The side of a small jet aircraft's hull is an aluminium plate 2 mm thick and 65 mm high at its waist. In a hard landing its free top edge is compressed and may buckle. This part stiffens that edge.

Datum: the top edge at the hull's mid-length; x along the hull.
- Landing moment in the plate: 154 N m.
- The edge is straight to x = ±290 mm.
- M3 nuts, 6.3 mm across, stand on the inner face at x = ±153, 12 mm below the edge.
- Bulkheads stand at x = ±190. Their flanges lie on the inner face up to 19 mm below the edge.
- A fuel tank wall stands 4 mm from the inner face.
- A cover lies flat on the outer face, so nothing may project there.
- 50 a year.

At 154 N m the plate's edge sees 154,000 / (2 × 65²/6) = 109 MPa. A long free-edged strip of that size buckles near 0.85 × 0.92 × 69,000 × (2/65)² = 51 MPa, so the edge needs thickness more than area.

I add a 384 × 15 mm strip of 2 mm 6061-T6, laser-cut. Bonded on, it makes the edge 4 mm thick and locally eight times as stiff in bending, for 30 g. It leaves 2 mm to the tank and runs from bulkhead to bulkhead. At 15 mm deep it stays 4 mm above their flanges.

Two notches, 8 mm wide and open at the bottom, pass round the nuts and leave 8 mm of metal above. Five 3.1 mm holes at 92 mm pitch take flush rivets, which keep the bond from peeling. The strip stays bare for the adhesive, and its outer edges are brushed back 0.2 mm.

CAD program (CadQuery, mm):

```python
"""Frame doubler. x runs along the hull from its mid-length and y up; the plate's top edge, the brief's datum, lies at y = 168."""

import cadquery as cq

FRAME_T = 2
FRAME_TOP = [(290, 168), (325, 213), (392, 257), (495, 257), (568, 218)]  # waist, engine shoulder, end
DOUBLER, DOUBLER_NOTCH = (384, 15), 8  # inside each side frame, along the top of its waist
DOUBLER_Z = FRAME_TOP[0][1] - DOUBLER[1] / 2
RIVETS, RIVET_PITCH = 5, 92  # through each doubler, flush under the covers
RIVET_HOLE = 3.1
BRUSHED_BREAK = 0.2  # brushed off the cut edges of covers, hatches, pans, doublers and end frames
COVER_SCREWS = [(153, 156), (336, 202)]

RIVET_HOLES = [((k - (RIVETS - 1) / 2) * RIVET_PITCH, DOUBLER_Z) for k in range(RIVETS)]

nut_x, nut_z = COVER_SCREWS[0]
notch_y = nut_z - DOUBLER_NOTCH / 2
notches = (  # round the covers' clinch nuts
    cq.Workplane("XY")
    .pushPoints([(nut_x, notch_y), (-nut_x, notch_y)])
    .slot2D(2 * DOUBLER_NOTCH, DOUBLER_NOTCH, 90)
    .extrude(FRAME_T)
)
rivet_holes = cq.Workplane("XY").pushPoints(RIVET_HOLES).circle(RIVET_HOLE / 2).extrude(FRAME_T)

# keeps the waist's free edge from buckling in a loaded landing
result = (
    cq.Workplane("XY", origin=(0, DOUBLER_Z, 0))
    .rect(*DOUBLER)
    .extrude(FRAME_T)
    .edges("|Z")
    .fillet(3)
    .cut(notches)
    .faces("|Z")
    .edges()
    .chamfer(BRUSHED_BREAK)
    .cut(rivet_holes)
)
```
